An angle encoder has to stand still in the middle of a turning table, 258 mm above the iron deck that carries it. The deck, our datum, has a 40 mm locating hole, 6 mm deep, and four M10 threads on radius 36 mm at 45°. The encoder has a 100 mm spigot, 3 mm long, and a 110 mm square flange with four screws M5 on radius 62.5 mm, the first at 75°. Its cable comes down at 30° and must be clipped on the 0° side, 135 mm above the deck, away from a turning bore of 300 mm. For service, the post is lifted out through a 220 mm opening above. It bears only the encoder's weight and slight drag, in a closed room with some oil mist. Yearly need: 20.

Little force acts here; what counts is that the encoder stands square and on the axis. A stout round post does that, turned from C45 so that its pilot, end faces and bore are true to one another.

It is 145 mm in diameter, which leaves 10 mm of metal outside the centres of the encoder's M5 threads and passes easily through the 220 mm opening. The foot's pilot is 39.96 mm by 5 mm, so it clears the bottom of its hole.

The upper part is bored to 100 mm. That bore takes the encoder's spigot and lets a key reach the four M10 screws, whose heads sit inside it on the solid lower 80 mm. The wall beside the bore is 22.5 mm thick, enough for a blind M5 thread for the cable clip at 135 mm.

The part in build123d (millimetres):

```python
"""Encoder post. Its origin is the middle of the foot's face, which rests on the deck; names that end in _Z are heights over the underside of the table's base."""

from math import cos, radians, sin
from build123d import *

PITCH = {4: 0.7, 5: 0.8, 6: 1, 8: 1.25, 10: 1.5, 12: 1.75, 16: 2, 24: 3, 30: 3.5, 36: 4}  # ISO 261
CORE = {4: 3.3, 5: 4.2, 6: 5, 8: 6.8, 10: 8.5, 12: 10.2, 16: 14, 24: 21, 30: 26.5, 36: 32}
CLEAR = {4: 4.5, 5: 5.5, 6: 6.6, 8: 9, 10: 11, 12: 13.5, 16: 17.5, 24: 26, 30: 33}  # ISO 273
SINK = {4: 8, 5: 10, 6: 11, 8: 15, 10: 18, 12: 20, 16: 26, 24: 40, 30: 50}  # DIN 974
PIPE = {"G1/4": (13.16, 1.337, 11.8, 14), "G3/8": (16.66, 1.337, 15.25, 14), "G1/2": (20.96, 1.814, 19, 17)}
SUNK = {d: d + 1 for d in SINK}  # depth of a counterbore
DOWN = (0, 0, -1)
PILOT_PLAY = 0.04  # off the diameter of a pilot
SHARP = (0, 0)
BREAK = (0.5, 0.5)
EDGE = (1, 1)
LEAD_IN = (1, 3)
TOP_Z = 600
BUSH_H = 70
ENCODER_H = 55
ENCODER_SCREWS = (62.5, 4, 75)
COLLAR_T = 15
SHIM_T = 2  # between the collar of the encoder's shaft and the turning bush above it; ground at assembly until the encoder's stator coupling stands free
ENCODER_Z = TOP_Z - BUSH_H - SHIM_T - COLLAR_T - ENCODER_H
POST_D, POST_BORE, POST_FLOOR, POST_PILOT, POST_SCREWS = 145, 100, 80, (40, 5), (36, 4, 45)
POST_CLIP_Z = 335  # a clip keeps the cable from the turning bore; post and clip lift out through the 220 mm opening
DECK_Z = 200
POST_H = ENCODER_Z - DECK_Z


def polar(r, angle):
    return r * cos(radians(angle)), r * sin(radians(angle))


def circle(pattern, z=0):
    """The points of a hole circle."""
    r, count, first = pattern
    return [(*polar(r, first + k * 360 / count), z) for k in range(count)]


def facing(point, way):
    """A place whose z points along way; its x is level."""
    across = (1, 0, 0) if way[0] == way[1] == 0 else (-way[1], way[0], 0)
    return Plane(point, across, way).location


def rightward(x, y=0, z=0):
    return facing((x, y, z), (1, 0, 0))


def section(points, plane=Plane.XZ):
    """A closed outline; a third number rounds that corner."""
    with BuildSketch(plane) as sketch:
        with BuildLine():
            Polyline(*[p[:2] for p in points], close=True)
        make_face()
        for u, v, r in [p for p in points if len(p) == 3]:
            fillet(sketch.vertices().sort_by_distance((u, v, 0))[0], r)
    return sketch.sketch


def ring(r0, r1, z0, z1, mode=Mode.ADD):
    revolve(section([(r0, z0), (r1, z0), (r1, z1), (r0, z1)]), Axis.Z, mode=mode)


def stepped(z0, *steps, edge=0):
    """The half section of a shaft that starts at z0: (diameter, up to z) in turn, both ends chamfered by edge."""
    points = []
    for d, z1 in steps:
        points += [(d / 2, z0), (d / 2, z1)]
        z0 = z1
    (ra, za), (rb, zb) = points[0], points[-1]
    if edge:
        points = [(ra - edge, za), (ra, za + edge), *points[1:-1], (rb, zb - edge), (rb - edge, zb)]
    return section([(0, za), *points, (0, zb)])


def profile(z0, *steps, bore=False):
    """The outline (radius, z) of a shaft or bore from z0 on. Each step: diameter, up to z, and the chamfers at its start and end, if any."""
    points, way = [], 1 if bore else -1
    for d, z1, *edges in steps:
        first, last = edges or (SHARP, SHARP)
        points += [(d / 2 + way * first[0], z0), (d / 2, z0 + first[1]), (d / 2, z1 - last[1]), (d / 2 + way * last[0], z1)]
        z0 = z1
    return list(dict.fromkeys(points))


def turned(outside, inside=(), grooves=()):
    """Revolves a piece between its outlines, and cuts its grooves."""
    axis = [(0, outside[k][1]) for k in (0, -1)]
    revolve(section([*outside, *reversed(inside or axis)]), Axis.Z)
    for d, root, z0, z1 in grooves:
        ring(d / 2, root / 2, z0, z1, Mode.SUBTRACT)


def drill(places, *steps):
    """A stepped hole down from each place: (diameter, depth) from the mouth inward."""
    cutter = Solid.revolve(stepped(0, *((d, -depth) for d, depth in steps)).face(), 360, Axis.Z)
    with Locations(*places):
        add(cutter, mode=Mode.SUBTRACT)


def tap(places, d, depth):
    drill(places, (d, depth), (CORE[d], depth + 3 * PITCH[d]))


def counterbore(places, d, through, sink=None):
    drill(places, (SINK[d], sink or SUNK[d]), (CLEAR[d], through))


def lead_in(places, d):
    with Locations(*places):
        Cone(d / 2, d / 2 + LEAD_IN[0], LEAD_IN[1], align=(Align.CENTER, Align.CENTER, Align.MAX), mode=Mode.SUBTRACT)


def port(places, size, *passage):
    d, pitch, core, depth = PIPE[size]
    drill(places, (d, depth), (core, depth + round(3 * pitch)), *passage)


def cut_holes(table):
    """Cuts a piece's hole table: each row gives the places and sizes of like holes."""
    for kind, rows in table.items():
        for row in rows:
            {"tapped": tap, "counterbored": counterbore, "lead_ins": lead_in, "ports": port}.get(kind, drill)(*row)


POST_CLIP = rightward(POST_D / 2, 0, POST_CLIP_Z)


def post_faces():
    return (profile(-POST_PILOT[1], (POST_PILOT[0] - PILOT_PLAY, 0, EDGE, SHARP), (POST_D, POST_H, EDGE, EDGE)),
            profile(-POST_PILOT[1], (0, POST_FLOOR), (POST_BORE, POST_H, SHARP, BREAK), bore=True))


def post_holes():
    return {"drilled": [([facing(p, DOWN) for p in circle(POST_SCREWS)], (CLEAR[10], POST_FLOOR))],
            "tapped": [(circle(ENCODER_SCREWS, POST_H), 5, 10), ([Pos(0, 0, -DECK_Z) * POST_CLIP], 5, 11)]}


with BuildPart() as post:
    turned(*post_faces())
    cut_holes(post_holes())

result = post.part
```
